Outer body of a penguin-like desk robot, base to face. Origin: swivel axis at table level; y back, z up, mm.

- Base below: 157.6 across, lip radius 77 at its foot, 76.5 at its top, z 27. Clear both by 0.8; hem at z 25.
- Inner frame: four seats at z 50, radius 56, at 45°, 135°, 215°, 325°, each in a socket 6.4 wide and 1.2 deep; ST2.9 screws from below; locating notch 2.5 wide from y 67.5.
- Face frame: egg-shaped, 130 × 170, centre y −5, z 156, leaning back 35°, with a lip behind that reaches 2.5 into the body, inside its wall. Its two upright ST2.9 screws: x ±26, y −36, seats z 102.
- Head shell: meets the body on a plane square to the face, 2 mm below its centre. Two screws, square to the face: x ±8, y 53.7, z 122.2.
- Each wing: a 2.2 screw and two 3.3 pegs at y 1, rising 25°; x/z 55.2/68.6, 68.3/46.0, 52.9/74.1.
- Cables pass upward inside.
- Lifted by the head: 10 N.
- 20,000 yearly; no seam down the front.

No seam in front means one piece, moulded in ABS with a 2.8 mm wall. The penguin shape narrows to a waist about 107 mm wide, so one core draws down and the other up, meeting there. Nearly every inner feature belongs to one of the two; the underside of the shelf at the back needs a lifter.

Below the waist, four 6 mm bosses hang to z 50. They root in the wall where it closes in above them. A rib at the back enters the frame's notch, and a rebate in the hem clears the base's lip.

Above the waist, two posts carry the face frame's screws, each tied to the wall by two webs. At the back, a shelf on two gussets holds a 2.4 mm lug for the head's screws. At the seam, half the wall's thickness continues as a 3 mm lip for the head shell to lap over.

The wings' screws and pegs slant by 25°, but slides pull level. Their holes are therefore level slots, 1.2 mm taller than wide.

The part in CadQuery (millimetres):

```python
"""Body shell."""

import math
import cadquery as cq


def sin(degrees):
    return math.sin(math.radians(degrees))


def cos(degrees):
    return math.cos(math.radians(degrees))


def tan(degrees):
    return math.tan(math.radians(degrees))


def polar(radius, *angles):
    return [(radius * cos(a), radius * sin(a)) for a in angles]


def pair(x, *ys):
    return [(side * x, y) for y in ys for side in (-1, 1)]


WALL, RIB, DRAFT = 2.8, 1.3, 1
BOSS = 6
PILOT = 2.3
CLEAR = 3.4
SMALL_CLEAR = 2.6
HEM_R, HEM_Z, RUNNING_GAP = 80, 25, 0.8
LEAN, FACE_Y, FACE_Z = 35, -5, 156
RIM_A, RIM_B, EGG = 65, 85, 0.055  # the face is an egg, narrower toward the brow
FACE = cq.Plane((0, FACE_Y, FACE_Z), (1, 0, 0), (0, -cos(LEAN), sin(LEAN)))
CHIN, BROW = (FACE.toWorldCoords((0, v)) for v in (-RIM_B, RIM_B))
SKIN = [  # hoops that fan from the hem to the face: front y, z; back y, z; half width
    (-HEM_R, HEM_Z, HEM_R, HEM_Z, HEM_R),
    (-77, 34, 77, 34, 77),
    (-72, 43, 72, 43, 72),
    (-65.5, 53, 65.5, 54, 65),
    (-59, 63, 59, 67, 58),
    (-54, 71, 56, 82, 53.5),
    (-51.5, 76.5, 58, 101, 54),
    (-51, 79.5, 65, 125, 57.5),
    (-51.2, 81.5, 73, 152, 60.7),
    (-51.7, 83, 75, 179, 62.8),
    (-52.4, 84.3, 68, 200.5, 64.1),
    (-53.1, 85.4, 56.5, 215, 64.7),
    (CHIN.y, CHIN.z, BROW.y, BROW.z, RIM_A),
]
WAIST = cq.Plane((0, -82 * sin(3), 82 * cos(3)), (1, 0, 0), (0, -sin(3), cos(3)))  # the plane where the two cores meet, about the narrowest place
WIDEST_Y = 1
EYE_V = -2
SEAM = cq.Plane(FACE.toWorldCoords((0, EYE_V)), (1, 0, 0), FACE.yDir)  # body to head shell
LAP, LAP_PLAY = 3, 0.1
NAPE_SCREWS, NAPE_DEPTH = pair(8, 6), 67.5  # they tie head shell and body at the back of the seam, placed in the plane FACE
NAPE_W, NAPE_T, NAPE_TOP = 26, 2.4, 10.5  # the body's bracket for them
THROAT_Y, THROAT_R, THROAT_TOP = 3.8, 49, 91
FIN_RISE = 25
FIN = cq.Plane((60, WIDEST_Y, 62), (0, 1, 0), (cos(FIN_RISE), 0, sin(FIN_RISE)))
FIN_SCREW_Y, FIN_SEAT_Z, FIN_PEGS, PEG_D = 8, -2.6, (-18, 14), 3.4
RIM_T = 2
CHIN_SCREWS, CHIN_SEAT_Z = pair(26, -36), 104  # two upright screws, placed in the body's axes
LIP_H = 2.5
BASE_LIP_R = 77
HEM_REBATE_TOP = HEM_Z + 3.2
BODY_SCREW_R, BODY_SCREW_ANGLES = 56, (45, 135, 215, 325)
BODY_SCREWS = polar(BODY_SCREW_R, *BODY_SCREW_ANGLES)
TOWER_TOP = 50
KEY_Y = 68


def above(plane, offset=0):
    """All the room on the upper side of a plane."""
    return cq.Workplane(plane).workplane(offset=offset).rect(600, 600).extrude(400)


def posts(places, root, tip, d, draft=DRAFT / 2):
    """Round bosses (or cored holes) from z = root to z = tip, d across at the tip and drafted toward the root."""
    height = abs(tip - root)
    cone = cq.Solid.makeCone(d / 2 + height * tan(draft), d / 2, height, dir=cq.Vector(0, 0, tip - root))
    return (
        cq.Workplane("XY", origin=(0, 0, root))
        .pushPoints(places)
        .eachpoint(lambda at: cone.moved(at), useLocalCoordinates=True, combine=True)
    )


def pilots(places, mouth, depth, d):
    """Cored pilot holes with draft and a lead-in; a positive depth goes toward +z."""
    holes = posts(places, mouth, mouth + depth, d - abs(depth) * tan(DRAFT / 2))
    return holes.union(posts(places, mouth, mouth + math.copysign(0.5, depth), d, 35))


def prism(points, width, on, offset=0):
    """A profile of points in a plane, extruded to both sides."""
    return cq.Workplane(on).workplane(offset=offset).polyline(points).close().extrude(width / 2, both=True)


def egg(angle, share=1.0):
    """How much of an ellipse's width is left at this angle from the brow."""
    return 1 - share * EGG * cos(angle) * (1 + cos(angle)) / 2


def ring(points):
    return cq.Wire.assembleEdges([cq.Edge.makeSpline(points, periodic=True, parameters=list(range(len(points) + 1)))])


def hoop(k, inset):
    """Row k of the skin, an ellipse that turns into the face's egg above the waist, drawn in so far that the wall to the outside is inset thick."""
    rows = [(cq.Vector(0, r[0], r[1]), cq.Vector(0, r[2], r[3]), r[4]) for r in SKIN]
    (front, back, half), before, after = rows[k], rows[max(k - 1, 0)], rows[min(k + 1, len(rows) - 1)]
    along = (back - front).normalized()
    up, runs = cq.Vector(1, 0, 0).cross(along), [after[i] - before[i] for i in (0, 1)]
    front, back = (p + along * (way * inset / run.normalized().dot(up)) for p, way, run in zip((front, back), (1, -1), runs))
    half -= inset * math.hypot(1, (after[2] - before[2]) / ((runs[0] + runs[1]) * 0.5).dot(up))
    centre, across = (front + back) * 0.5, cq.Vector(-half, 0, 0)
    share = max(0, 2 * k / (len(rows) - 1) - 1)
    return ring([centre + (back - centre) * cos(a) + across * (sin(a) * egg(a, share)) for a in range(0, 360, 15)])


def skin(inset=0.0):
    """Body and head as one solid."""
    return cq.Workplane(obj=cq.Solid.makeLoft([hoop(k, inset) for k in range(len(SKIN))]))


FIN_HOLES = [(FIN_SCREW_Y, -1.6, SMALL_CLEAR), (FIN_PEGS[0], 0.8, PEG_D + 0.2), (FIN_PEGS[1], -1.3, PEG_D + 0.2)]  # y, z of mid-wall, width


def fin_slots(length):
    """Level slots for the right fin's screw and pegs, tall enough to pass them at their slant."""
    slots = cq.Workplane()
    for y, z, width in FIN_HOLES:
        start = FIN.toWorldCoords((0, y, z)) - cq.Vector(4, 0, 0)
        slots = slots.union(
            cq.Workplane(cq.Plane(start, (0, 0, 1), (1, 0, 0)))
            .slot2D(width + WALL * sin(FIN_RISE), width)
            .extrude(length)
        )
    return slots


ACROSS_FACE = cq.Plane(FACE.origin, FACE.yDir, (1, 0, 0))  # x runs up the face, y out of it


def nape_bracket(lug=False):
    """At the back of the seam: a shelf on two gussets, or the lug that stands on it, with level slots for the screws"""
    top, front, wall = EYE_V + LAP, NAPE_T - NAPE_DEPTH, -NAPE_DEPTH - 16
    if lug:
        bracket = prism([(top - 1, front), (NAPE_TOP, front), (NAPE_TOP, 0.8 - NAPE_DEPTH), (NAPE_TOP - 1, -NAPE_DEPTH), (top - 1, -NAPE_DEPTH)], NAPE_W + 2, ACROSS_FACE)
        for x, v in NAPE_SCREWS:
            bracket = bracket.cut(
                cq.Workplane(cq.Plane(FACE.toWorldCoords((x, v, front - NAPE_T / 2)), (0, 0, 1), (0, 1, 0)))
                .slot2D(CLEAR * cos(LEAN) + NAPE_T * sin(LEAN) + 0.2, CLEAR + 0.2)
                .extrude(5, both=True)
            )
    else:
        bracket = prism([(top - NAPE_T, front), (top + 2, front), (top + 2, wall), (top - NAPE_T, wall)], NAPE_W + 2, ACROSS_FACE)
        for x, _ in NAPE_SCREWS:
            bracket = bracket.union(prism([(top - 1, front - 1), (top - 1, wall), (top - 13, wall)], RIB + 0.3, ACROSS_FACE, x))
    sides = cq.Workplane("XZ", origin=(0, 65, FACE_Z - 40)).rect(NAPE_W + 0.6, 60).extrude(30, taper=DRAFT)
    return bracket.intersect(sides)


def throat():
    """Under the nape bracket, just above the waist, the inside of the wall is trued to a cone that draws downward"""
    foot = WAIST.origin.z
    patch = (
        cq.Workplane("XY", origin=(0, THROAT_Y + THROAT_R, foot))
        .rect(NAPE_W + 4, 20)
        .extrude(THROAT_TOP - foot, taper=3)
    )
    return patch.cut(posts([(0, THROAT_Y)], foot, THROAT_TOP, 2 * THROAT_R, DRAFT))


def body_room():
    """The hollow of the body, with the rebate for the base's lip and seats for the fins' screws, less its bosses, shelf and key"""
    bosses = posts(BODY_SCREWS, WAIST.origin.z + 5, TOWER_TOP, BOSS)
    for x, y in BODY_SCREWS:
        bosses = bosses.cut(pilots([(x, y)], TOWER_TOP, 16.5 if y > 0 else 13.5, PILOT))
    bosses = bosses.cut(above(WAIST))

    foot, top = WAIST.origin.z - 7, CHIN_SEAT_Z - RIM_T
    chin_posts = cq.Workplane()  # they stand on the waist, each tied to the throat by two webs
    for x, y in CHIN_SCREWS:
        for turn in (-30, 30):
            angle = math.degrees(math.atan2(y, x)) + turn
            chin_posts = chin_posts.union(
                cq.Workplane(cq.Plane((x, y, foot), (cos(angle), sin(angle), 0), (0, 0, 1)))
                .center(8, 0)
                .rect(16, RIB + 0.5)
                .extrude(top - foot - 1, taper=DRAFT / 2)
            )
    chin_posts = (
        chin_posts.cut(above(FACE, -LIP_H - 1.5))
        .union(posts(CHIN_SCREWS, foot, top, BOSS))
        .cut(posts(CHIN_SCREWS, foot, top - 10, PILOT + 0.5))
        .cut(pilots(CHIN_SCREWS, top, -8.5, PILOT))
        .intersect(above(WAIST))
    )

    key = (
        cq.Workplane("XY", origin=(0, KEY_Y + 6, 55))
        .rect(RIB + 0.4, 12)
        .extrude(HEM_REBATE_TOP - 55, taper=DRAFT / 2)
    )
    rebate = (
        cq.Workplane("XZ")
        .polyline([(0, HEM_Z), (BASE_LIP_R + RUNNING_GAP, HEM_Z), (BASE_LIP_R + RUNNING_GAP - 0.5, HEM_REBATE_TOP), (0, HEM_REBATE_TOP)])
        .close()
        .revolve(360, (0, 0, 0), (0, 1, 0))
    )
    fin_seat = (
        cq.Workplane(FIN)
        .workplane(offset=FIN_SEAT_Z)
        .center(0, FIN_SCREW_Y - 2)
        .rect(5.5, 24)
        .extrude(-2)
    )
    return (
        skin(WALL)
        .cut(bosses)
        .cut(chin_posts)
        .cut(nape_bracket())
        .cut(throat())
        .cut(key)
        .union(rebate)
        .union(fin_seat)
        .union(fin_seat.mirror("YZ"))
    )


def body_form():
    """The skin up to the seam, with the lip that the head shell laps over."""
    lip = skin(WALL / 2 + LAP_PLAY / 2).intersect(above(SEAM)).cut(above(SEAM, LAP))
    return skin().cut(above(SEAM)).union(lip)


slots = fin_slots(8)
result = (
    body_form()
    .cut(body_room())
    .cut(slots)
    .cut(slots.mirror("YZ"))
    .union(nape_bracket(lug=True))
)
```
